Between the output flange and the housing of a robot joint there is a gap through which its bolts are tightened, and a ring must cover it afterwards. From the output face, the flange offers a seat at 4.5 mm and the housing's 143 mm bore begins at 9 mm; keyholes for the bolt heads reach out to 69.4 mm radius, and a stretched rubber seal will lie round the ring. The ring turns with the flange at up to 120°/s, waits inside the bore (free to 23 mm) while the bolts are tightened, and works unlubricated at 0 to 50 °C; we need 3,000 a year.

It has to slide along the bore by hand and later turn in it dry, at about 0.15 m/s. PTFE does both without grease.

The outside is 142.7 mm, which leaves 0.15 mm of play all round at room temperature. At 50 °C the PTFE grows more than the aluminium and touches the bore, but a wall of only 1.5 mm gives way with little force. The inside is then 139.7 mm, just clear of the keyholes.

The ring is 7.5 mm long: 4.5 mm spans the gap and 3 mm stays inside the housing's mouth, so the rubber has a support right across the seam. Pushed back, it fits in front of the 23 mm limit.

A plain ring needs no mould. It is turned and parted off a PTFE tube.

The part in CadQuery (millimetres):

```python
"""Large slide ring."""

import cadquery as cq

SLIDE_WALL, SLIDE_PLAY = 1.5, 0.15

# Large size. z runs from the output face toward the cap
mouth = 9  # where the housing begins
web = 4.5
mouth_r = 71.5

slide_r = mouth_r - SLIDE_PLAY


def ring(inner_r, outer_r, z0, z1):
    return cq.Workplane("XY").workplane(offset=z0).circle(outer_r).circle(inner_r).extrude(z1 - z0)


result = ring(slide_r - SLIDE_WALL, slide_r, web, mouth + 3)
```
